- Job: weatherproof body for the electronics of a wall-climbing inspection robot; it also carries 10 kg of payload on its roof, in any attitude.
- Datum: front end, centre plane, underside.
- Below: a bridge with M5 threads 62 mm back at ±13 mm and 133 mm back at ±23 mm. A steering post 26 mm across comes up 16.5 mm back, with a sensor 16 mm wide behind it, to 38 mm. Cables come up 133.5 mm back.
- The front axle's gear cases swing up to 6 mm above the underside, between 40 and 78 mm from the centre plane.
- Inside: a tray 140 mm wide and 2 mm thick, slid in from the rear.
- Both ends: caps on M3 screws at ±86 mm, 16 and 31 mm up.
- Roof: besides the payload's threads, two M3 threads 11 mm back at ±77 mm.
- Length 146 mm between caps; at most 200 mm wide.
- Rain, couplant and grit. 60 a year.

The section is the same from end to end, so I extrude it in 6063-T6, saw it to 146 mm and machine only the ends and the openings in floor and roof. A solid block of 188 × 54 × 146 mm weighs 4 kg, about four fifths of it chips, and a cutter would have to reach the tray's lips through the ends.

The profile does the fastening. Ribs at the sides take the M3 cap screws, tapped 10 mm deep. Lips leave a slot of 2.8 mm for the 2 mm tray, which allows for the extrusion's tolerance. Walls are about 3 mm.

Two channels, 6.5 mm deep, clear the gear cases, and their backs carry the tray. Ribs thicken the roof to 7 mm for four M6 payload threads. These sit right over the bridge screws, so the hex key reaches those through them and the roof needs no separate access holes. All six threads in the roof, M6 and M3, go right through it: each must hold a screw set in threadlocker, with or without a payload, or rain gets in.

The part in CadQuery (millimetres):

```python
"""Housing."""

import math
import cadquery as cq

PITCH = {2: 0.4, 2.5: 0.45, 3: 0.5, 4: 0.7, 5: 0.8, 6: 1, 8: 1, 10: 1, 12: 1, 14: 1, 16: 1.5, 17: 1, 20: 1}  # fine from M8 on
CLEAR = {2: 2.2, 2.5: 2.9, 3: 3.4, 4: 4.5, 5: 5.5}
HOUSING_L, HOUSING_H, WALL = 146, 54, 3
HOUSING_SIDE = [(91, 0, 1.5), (94, 18), (91, 39), (85.5, HOUSING_H, 2.5)]
CHANNEL, CHANNEL_Z = (33, 38, 80, 83), 6.5  # two channels in the underside clear the gear cases at full lock and roll
CAP_SCREWS = [(y, z) for y in (-86, 86) for z in (16, 31)]
PORT_FACE, ROOF_RIB_Z = 82.5, 47
HOUSING_SCREWS = [(-62, -13), (-62, 13), (-133, -23), (-133, 23)]  # reached through the payload holes in the roof
ROOF_SCREWS = [(-11, -77), (-11, 77)]
FRONT_SLOT, REAR_SLOT, SLOT_R = (-16.5, 13.5, -34.5, 4), (-133.5, 16, 32), 5.5  # round the post and the read head; middle, length, width
TRAY_Z, TRAY_T, TRAY_HALF = CHANNEL_Z + WALL, 2, 70  # the tray lies on the channels' backs
TRAY_PLAY = 0.8
LIP_WALL = 2.1


def polar(r, angle):
    return r * math.cos(math.radians(angle)), r * math.sin(math.radians(angle))


def outline(corners):
    """A sketch through corners (x, y) or (x, y, radius)."""
    points = [c[:2] for c in corners]
    sketch = cq.Sketch().polygon([*points, points[0]])
    for x, y, r in (c for c in corners if len(c) == 3):
        sketch = sketch.reset().vertices(cq.selectors.NearestToPointSelector((x, y, 0))).fillet(r)
    return sketch.reset()


def both_sides(half):
    """The corners of a symmetric outline from those of its right half, bottom to top."""
    return [*half, *((-c[0], *c[1:]) for c in half[::-1])]


def round_hull(plane, circles):
    """Draws the line that a belt would take round circles (x, y, r), given anticlockwise."""
    pairs = list(zip(circles, circles[1:] + circles[:1]))
    normals = [math.degrees(math.atan2(b[1] - a[1], b[0] - a[0]) - math.acos((a[2] - b[2]) / math.dist(a[:2], b[:2]))) for a, b in pairs]

    def rim(c, angle):
        x, y = polar(c[2], angle)
        return c[0] + x, c[1] + y

    hull = plane.moveTo(*rim(circles[0], normals[0]))
    for (a, b), here, after in zip(pairs, normals, normals[1:] + normals[:1]):
        hull = hull.lineTo(*rim(b, here)).threePointArc(rim(b, here + (after - here) % 360 / 2), rim(b, after))
    return hull.close()


def tap_drill(size):
    return round(size - PITCH[size], 2)


def tapped(points, size, depth):
    """Blind threads in the front end, with their tap drill 1.5 pitches deeper."""
    thread = cq.Workplane("YZ").pushPoints(points).circle(size / 2).extrude(-depth)
    drill = cq.Workplane("YZ").pushPoints(points).circle(tap_drill(size) / 2).extrude(-(depth + 1.5 * PITCH[size]))
    return thread.union(drill)


def housing_outline():
    floor = [(y, z, 1.5) for y, z in zip(CHANNEL, (0, CHANNEL_Z, CHANNEL_Z, 0))]
    return outline(both_sides([*floor, *HOUSING_SIDE]))


def housing_room():
    """Inside the profile: the floor with its lips over the tray, screw ports at the sides, ribs under the roof."""
    rail, lip, top, roof = TRAY_HALF + TRAY_PLAY, TRAY_HALF - 4, TRAY_Z + TRAY_T + TRAY_PLAY, HOUSING_H - WALL
    half = [(CHANNEL[0] - 1.5, WALL, 1), (CHANNEL[1] - 1.5, TRAY_Z, 2), (rail, TRAY_Z), (rail, top), (lip, top, 0.5), (lip, top + LIP_WALL, 0.5), (rail + 2.5, top + LIP_WALL, 1), (rail + 2.5, TRAY_Z, 1)]
    half += [(CHANNEL[2] + 2, TRAY_Z, 2), (CHANNEL[3] + 2, WALL, 1)]
    half += [(88.4, WALL, 1), (89.8, 11.5, 1), (PORT_FACE, 12.5, 2), (PORT_FACE, 19.5, 2), (90.5, 20.5, 1), (89.7, 26.5, 1), (PORT_FACE, 27.5, 2), (PORT_FACE, 34.5, 2), (88.4, 35.5, 1), (88, 38.3), (84.9, ROOF_RIB_Z, 1)]
    half += [(ROOF_SCREWS[1][1] - 4, ROOF_RIB_Z, 1), (ROOF_SCREWS[1][1] - 4, roof, 1)]
    outer, inner = HOUSING_SCREWS[3][1] + 5.5, HOUSING_SCREWS[1][1] - 5.5
    half += [(outer, roof, 1), (outer, ROOF_RIB_Z, 1), (inner, ROOF_RIB_Z, 1), (inner, roof, 1)]
    return outline(both_sides(half))


CAP_THREAD = 10


def floor_slots():
    """The bridge's face runs right round both, and is closed with flange sealant."""
    post, r, reader, half = FRONT_SLOT
    front = round_hull(cq.Workplane("XY"), [(post, 0, r), (reader, half, SLOT_R), (reader, -half, SLOT_R)]).extrude(WALL)
    middle, length, width = REAR_SLOT
    rear = cq.Workplane("XY").center(middle, 0).rect(length, width).extrude(WALL).edges("|Z").fillet(SLOT_R)
    return front, rear


housing = cq.Workplane("YZ").placeSketch(housing_outline()).extrude(-HOUSING_L)
housing = housing.cut(cq.Workplane("YZ").placeSketch(housing_room()).extrude(-HOUSING_L))

cap_threads = tapped(CAP_SCREWS, 3, CAP_THREAD)
housing = housing.cut(cap_threads).cut(cap_threads.mirror("YZ", (-HOUSING_L / 2, 0, 0)))

for slot in floor_slots():
    housing = housing.cut(slot)

floor = cq.Workplane("XY")
roof = cq.Workplane("XY", origin=(0, 0, HOUSING_H))
housing = (
    housing
    .cut(floor.pushPoints(HOUSING_SCREWS).circle(CLEAR[5] / 2).extrude(WALL))
    .cut(roof.pushPoints(HOUSING_SCREWS).circle(6 / 2).extrude(ROOF_RIB_Z - HOUSING_H, combine=False))
    .cut(roof.pushPoints(ROOF_SCREWS).circle(3 / 2).extrude(ROOF_RIB_Z - HOUSING_H, combine=False))
)

result = housing
```
